- Turns the axle of a robot's driving wheel, 160 a year.
- All distances run along the axle from the point where it crosses the pinion's axis.
- Pinion: 16 straight teeth, module 2.5, 20°, axes at 90°. Ratio 2:1, face 13.
- Axle: 22 in diameter, with a 30 shoulder at 17 and a 6 x 6 x 20 key from 17.3 to 37.3.
- A bearing 20 x 42 x 12 begins at 38. Its inner ring is 27 across, and its outer ring stands still.
- The gear turns in a round room of 86, whose floor is at 33. From there on only the bearing's 42 bore is open.
- 28 N m rated, 51 peak, in both directions, at 100 rpm, in grease for life.

The ratio gives 32 teeth on a pitch circle of 80. Over the tips that is 82.2, which leaves 1.9 all round in the 86 room. I use 16MnCr5, turned, toothed by milling, then case-hardened and ground, because the gear is sealed in for life.

The rim's back ends at 30, 3 before the room's floor. From there a hub of 36 passes into the 42 bore with 3 of air round it and reaches the bearing. At peak the key pushes with 51 N m / 11 mm = 4.6 kN. The hub keeps about 4 mm over the keyway, which leaves a tough core under the hard case.

The front is dished to a flat floor at 17, where the axle's shoulder seats. At the far end a land of 27, 1 high, touches only the bearing's inner ring. The keyway cuts right through this land, so no sliver remains to crack in hardening.

CAD program (FreeCAD, mm):

```python
"""Bevel wheel."""

import math

import FreeCAD as App
import Part
from FreeCAD import Vector

Z = Vector(0, 0, 1)
LEAD_IN = 0.5  # chamfer on the rim's back edge, the hub's end and both ends of the bore


class Key:
    """DIN 6885 A, with the depths of its seats in shaft and hub."""

    def __init__(self, width, height, length, in_shaft, in_hub):
        self.width = width
        self.height = height
        self.length = length
        self.in_shaft = in_shaft
        self.in_hub = in_hub


BEVEL_KEY = Key(6, 6, 20, 3.5, 2.8)
MODULE = 2.5
PRESSURE_ANGLE = 20
PINION_TEETH, BEVEL_TEETH, BEVEL_FACE, BEVEL_DEDENDUM, BEVEL_BACKLASH = 16, 32, 13, 1.2, 0.15
CONE = MODULE / 2 * math.hypot(PINION_TEETH, BEVEL_TEETH)
PINION_ANGLE = math.degrees(math.atan2(PINION_TEETH, BEVEL_TEETH))
BEVEL_ANGLE = 90 - PINION_ANGLE
BEVEL_BORE, BEVEL_DISH, BEVEL_BACK, BEVEL_HUB_D, BEVEL_END = 22, 17, 30, 36, 38
BEVEL_LAND_D, BEVEL_LAND = 27, 1  # touches only the rear bearing's inner ring; the keyway opens through it


def on_cone(angle, rise, along=1.0):
    """Diameter and z of a point that stands rise above the pitch cone at the heel, drawn toward the apex by along."""
    s, c = math.sin(math.radians(angle)), math.cos(math.radians(angle))
    return 2 * along * (CONE * s + rise * c), along * (CONE * c - rise * s)


BEVEL_TOE, BEVEL_HEEL = on_cone(BEVEL_ANGLE, MODULE, 1 - BEVEL_FACE / CONE), on_cone(BEVEL_ANGLE, -2 * MODULE)
BEVEL_DISH_D = BEVEL_TOE[0] - 2 * (BEVEL_DISH - BEVEL_TOE[1]) / math.tan(math.radians(BEVEL_ANGLE))
BEVEL_OUTSIDE = [
    BEVEL_TOE, on_cone(BEVEL_ANGLE, MODULE), BEVEL_HEEL, (BEVEL_HEEL[0], BEVEL_BACK, LEAD_IN), (BEVEL_HUB_D, BEVEL_BACK),
    (BEVEL_HUB_D, BEVEL_END - BEVEL_LAND, LEAD_IN), (BEVEL_LAND_D, BEVEL_END - BEVEL_LAND), (BEVEL_LAND_D, BEVEL_END)]
BEVEL_INSIDE = [BEVEL_TOE, (BEVEL_DISH_D, BEVEL_DISH), (BEVEL_BORE, BEVEL_DISH, LEAD_IN), (BEVEL_BORE, BEVEL_END, LEAD_IN)]


def turned(outside, inside):
    """A turned piece about z, with its chamfers cut; outside and inside start at the same point."""
    loop = [*outside, *inside[:0:-1]]
    spots = [Vector(p[0] / 2, 0, p[1]) for p in loop]
    points = []
    for k, p in enumerate(loop):
        if len(p) < 3:
            points.append(spots[k])
        else:
            for n in (k - 1, (k + 1) % len(loop)):
                points.append(spots[k] + (spots[n] - spots[k]).normalize() * p[2])
    face = Part.Face(Part.makePolygon([*points, points[0]]))
    return face.revolve(Vector(0, 0, 0), Z, 360)


def keyway(key, bore_d, z0, z1):
    """Cutter for a keyway on the +x side of a bore."""
    return Part.makeBox(bore_d / 2 + key.in_hub, key.width, z1 - z0, Vector(0, -key.width / 2, z0))


def involute(angle):
    return math.tan(angle) - angle


def half_space(radius, pitch_radius, width, pressure):
    """Half the angle of a tooth space at radius; width is the space on the pitch circle."""
    base = pitch_radius * math.cos(pressure)
    return width / 2 / pitch_radius + involute(math.acos(min(base / radius, 1))) - involute(pressure)


def bevel_flank(teeth, angle, steps=6):
    """One flank of the tooth space on +x, on the heel's back cone, from the root to beyond the tip, as (x, y, z)."""
    pitch = CONE * math.tan(math.radians(angle))
    points = []
    for k in range(steps + 1):
        rise = MODULE * (-BEVEL_DEDENDUM + (BEVEL_DEDENDUM + 1.3) * k / steps)
        turn = half_space(pitch + rise, pitch, math.pi * MODULE / 2 + BEVEL_BACKLASH, math.radians(PRESSURE_ANGLE)) * pitch / (MODULE * teeth / 2)
        d, z = on_cone(angle, rise)
        points.append(Vector(d / 2 * math.cos(turn), d / 2 * math.sin(turn), z))
    return points


def spline(points):
    curve = Part.BSplineCurve()
    curve.interpolate(points)
    return curve.toShape()


def bevel_space(teeth, angle):
    """A tooth space of a straight bevel gear: every line of it runs to the apex."""
    axis = Vector(math.sin(math.radians(angle)), 0, math.cos(math.radians(angle)))
    sections = []
    for along in (0.6, 1.1):
        right = [p * (CONE * along / p.dot(axis)) for p in bevel_flank(teeth, angle)]
        left = [Vector(p.x, -p.y, p.z) for p in right]
        sections.append(Part.Wire([
            spline(right),
            Part.LineSegment(right[-1], left[-1]).toShape(),
            spline(left[::-1]),
            Part.LineSegment(left[0], right[0]).toShape(),
        ]))
    return Part.makeLoft(sections, True, True)


def bevel_gear(teeth, angle, outside, inside):
    """A tooth stands on +x."""
    space = bevel_space(teeth, angle)
    # the seam of the blank lies in a tooth space, so that it splits no tooth
    blank = turned(outside, inside).rotated(Vector(0, 0, 0), Z, 180 / teeth)
    return blank.cut([space.rotated(Vector(0, 0, 0), Z, (180 + 360 * k) / teeth) for k in range(teeth)])


toothed = bevel_gear(BEVEL_TEETH, BEVEL_ANGLE, BEVEL_OUTSIDE, BEVEL_INSIDE)
wheel = toothed.cut(keyway(BEVEL_KEY, BEVEL_BORE, BEVEL_TOE[1], BEVEL_END))

result = wheel
Part.show(result)
```
